- Closes the bearing eye at the end of a robot's drive link, holds the bearing in, and keeps grain dust out.
- Datum: the eye's machined face, about 164 mm across; outward is positive.
- The eye's bore is 110 mm. The bearing's outer ring lies 4 mm below the face.
- The face has six M6 threads, 15 mm deep, on a 134 mm circle.
- A fixed pin head, 62 mm across, comes out through the middle and ends 11 mm above the face. The part swings around it.
- A 62 × 75 × 10 mm lip seal has to sit between the two.
- Fitters must be able to grease the bearing without taking anything apart.
- Sideways force on the bearing is small.
- 600 a year, two on each robot.

One ring does four jobs: it locates, retains, seals and lets grease in. With a 75 mm hole through it, hollow C45 bar wastes the least metal, so it is turned from that, drilled on the mill and painted.

A rim 4 mm deep and 109.8 mm across enters the eye. It centres the seal on the pin and reaches the bearing's outer ring. Inside 98 mm the rim is cut away, which leaves a space in front of the bearing for grease.

The plate is 11 mm thick, flush with the pin head and deep enough for the 10 mm seal. It is 156 mm across, within the eye's face. Six counterbores sink the M6 heads 0.5 mm below the surface. An M6 thread for a grease nipple lies 45 mm from the centre, between seal and rim, and opens straight onto the bearing.

CAD program (build123d, mm):

```python
"""Link cap."""

import math
from typing import NamedTuple
from build123d import *

UP = (0, 0, 1)
REAR = (1, 0, 0)
FAR = (0, 1, 0)
PITCH = {3: 0.5, 4: 0.7, 5: 0.8, 6: 1, 8: 1.25, 10: 1.5, 12: 1.75, 16: 2, 20: 2.5}
TAP_DRILL = {3: 2.5, 4: 3.3, 5: 4.2, 6: 5, 8: 6.8, 10: 8.5, 12: 10.2, 16: 14, 20: 17.5}
CLEAR = {3: 3.4, 4: 4.5, 5: 5.5, 6: 6.6, 8: 9, 10: 11, 12: 13.5, 16: 17.5, 20: 22}
HEAD = {3: 5.5, 4: 7, 5: 8.5, 6: 10, 8: 13, 10: 16, 12: 18, 16: 24, 20: 30}


class Seat(NamedTuple):
    """A round machined face or bore, which rises from its floor. Inside `free` the casting is open; `lead` is the chamfer of a fitting bore."""
    floor: Plane
    d: float
    height: float
    free: float = 0
    lead: float = 0


class Holes(NamedTuple):
    """Like holes into a face: "plain", "flat" bottomed, "ream", "tap" (blind), "tap through" or "fine" (through, pitch 1). The cut begins `above` the face."""
    face: Plane
    spots: list
    d: float
    depth: float
    kind: str = "plain"
    above: float = 0


class Rims(NamedTuple):
    """Like edges of a cut face that a hand meets, broken at 45 degrees. `shape` is a diameter or a belt; `hand` is 1 round metal, -1 round a hollow."""
    face: Plane
    spots: list
    shape: float | list
    hand: int = 1


def polar(radius, angle, about=(0, 0)):
    return about[0] + radius * math.cos(math.radians(angle)), about[1] + radius * math.sin(math.radians(angle))


def circle_of(count, d, start=0.0):
    return [polar(d / 2, start + 360 * k / count) for k in range(count)]


def facing(way, x=0.0, y=0.0, z=0.0):
    """A plane through a point that looks one of the six ways."""
    return Plane((x, y, z), x_dir=FAR if way[0] else REAR, z_dir=way)


def sunk(face, spots, size, grip, above, room=3):
    """Clearance holes whose screw heads bear on a spot face or counterbore at `face`, `room` larger than they are."""
    return [Holes(face, spots, HEAD[size] + room, 0, "flat", above), Holes(face, spots, CLEAR[size], grip + 1)]


BREAK = 0.4  # chamfer on the cut edges that a hand meets
LOOSE = 0.2
LINK_CAP_SCREWS = circle_of(6, 134)
NIPPLE_AT = [(0, -45)]
LINK_SEAL = (62, 75, 10)
LINK_CAP = [(LINK_SEAL[1], 0), (98, 0), (98, -4), (110 - LOOSE, -4, 0.5), (110 - LOOSE, 0), (156, 0, 0.5), (156, 11, -5), (LINK_SEAL[1], 11, 1)]


def outline(points):
    """A face through corners, chamfered or rounded where they say so."""
    spots, path = [Vector(*p[:2]) for p in points], []
    for k, (point, here) in enumerate(zip(points, spots)):
        a, b = ((spots[j % len(spots)] - here).normalized() for j in (k - 1, k + 1))
        if len(point) == 2:
            path.append([here])
        elif point[2] > 0:
            path.append([here + a * point[2], here + b * point[2]])
        else:
            radius, half = -point[2], math.radians(a.get_angle(b)) / 2
            path.append([here + a * (radius / math.tan(half)), here + (a + b).normalized() * (radius / math.sin(half) - radius), here + b * (radius / math.tan(half))])
    return closed(path)


def belt(circles, grow=0.0):
    """The face inside a belt that runs round circles."""
    wheels = [(Vector(x, y), r + grow) for x, y, r in circles]
    leaves = [math.degrees(math.atan2((b - a).Y, (b - a).X) - math.acos((ra - rb) / (b - a).length)) for (a, ra), (b, rb) in zip(wheels, wheels[1:] + wheels[:1])]
    path = []
    for k, (centre, r) in enumerate(wheels):
        wrap = (leaves[k] - leaves[k - 1]) % math.copysign(360, r)
        path.append([centre + Vector(*polar(r, leaves[k - 1] + wrap * f)) for f in (0, 0.5, 1)])
    return closed(path)


def closed(path):
    edges = []
    for corner, following in zip(path, path[1:] + path[:1]):
        if len(corner) > 1:
            edges.append(Edge.make_line(*corner) if len(corner) == 2 else Edge.make_three_point_arc(*corner))
        edges.append(Edge.make_line(corner[-1], following[0]))
    face = Face(Wire(edges))
    return face if face.normal_at().Z > 0 else closed([corner[::-1] for corner in path[::-1]])


def half_section(profile):
    return outline([(p[0] / 2, *p[1:]) for p in profile])


def turned(profile, at=Plane.XY):
    with BuildPart() as round_piece:
        revolve(Plane.XZ * half_section(profile), Axis.Z)
    return at * round_piece.solid()


def prism(face, at, start, end):
    return Solid.extrude(at.offset(start) * face, at.z_dir * (end - start))


def drill_depth(holes):
    """How deep the drill cuts its full diameter."""
    return holes.depth + (3 * PITCH[holes.d] if holes.kind.startswith("tap") else 2 * (holes.kind == "ream"))


def places(holes, lift=0.0):
    return [Location(holes.face) * Pos(x, y, lift) for x, y in holes.spots]


def rim_outline(rims, clear):
    """The face inside a line that runs `clear` of the edge, on the side away from the metal."""
    return belt(rims.shape, rims.hand * clear) if isinstance(rims.shape, list) else Face(Wire.make_circle(rims.shape / 2 + rims.hand * clear))


def edge_break(rims):
    bevel = Solid.make_loft([Pos(0, 0, z) * rim_outline(rims, -BREAK - z).outer_wire() for z in (-2 * BREAK, BREAK)], ruled=True)
    return bevel if rims.hand < 0 else prism(rim_outline(rims, 3 * BREAK), Plane.XY, -2 * BREAK, BREAK) - bevel


def cuts(features):
    """The metal that seats, holes and broken edges take away."""
    solids = []
    for f in features:
        if isinstance(f, Rims):
            solids += [place * edge_break(f) for place in places(f)]
            continue
        if isinstance(f, Seat):
            mouth = [(f.d, f.height - f.lead), (f.d + 2 * f.lead + 1, f.height + 0.5), (0, f.height + 0.5)] if f.lead else [(f.d, f.height), (0, f.height)]
            solids.append(turned([(0, 0), (f.d, 0), *mouth], f.floor))
            continue
        deep, core = drill_depth(f), TAP_DRILL[f.d] if f.kind.startswith("tap") else round(f.d - 0.5, 1) if f.kind == "ream" else f.d
        full = f.depth + (2 * PITCH[f.d] if f.kind == "tap through" else 0)
        step = [(core, -full), (f.d, -full)] if core < f.d else []
        hole = turned([(0, -deep - 0.3 * core * (f.kind != "flat")), (core, -deep), *step, (f.d, f.above), (0, f.above)])
        solids += [place * hole for place in places(f)]
    return solids


LINK_CAP_HOLES = [*sunk(facing(UP, z=4.5), LINK_CAP_SCREWS, 6, 4.5, 7), Holes(facing(UP, z=11), NIPPLE_AT, 6, 11, "tap through")]
profile = LINK_CAP
holes = LINK_CAP_HOLES

with BuildPart() as piece:
    with BuildSketch(Plane.XZ):
        add(half_section(profile))
    revolve(axis=Axis.Z)
    if holes:
        add(cuts(holes), mode=Mode.SUBTRACT)

result = piece.part
```
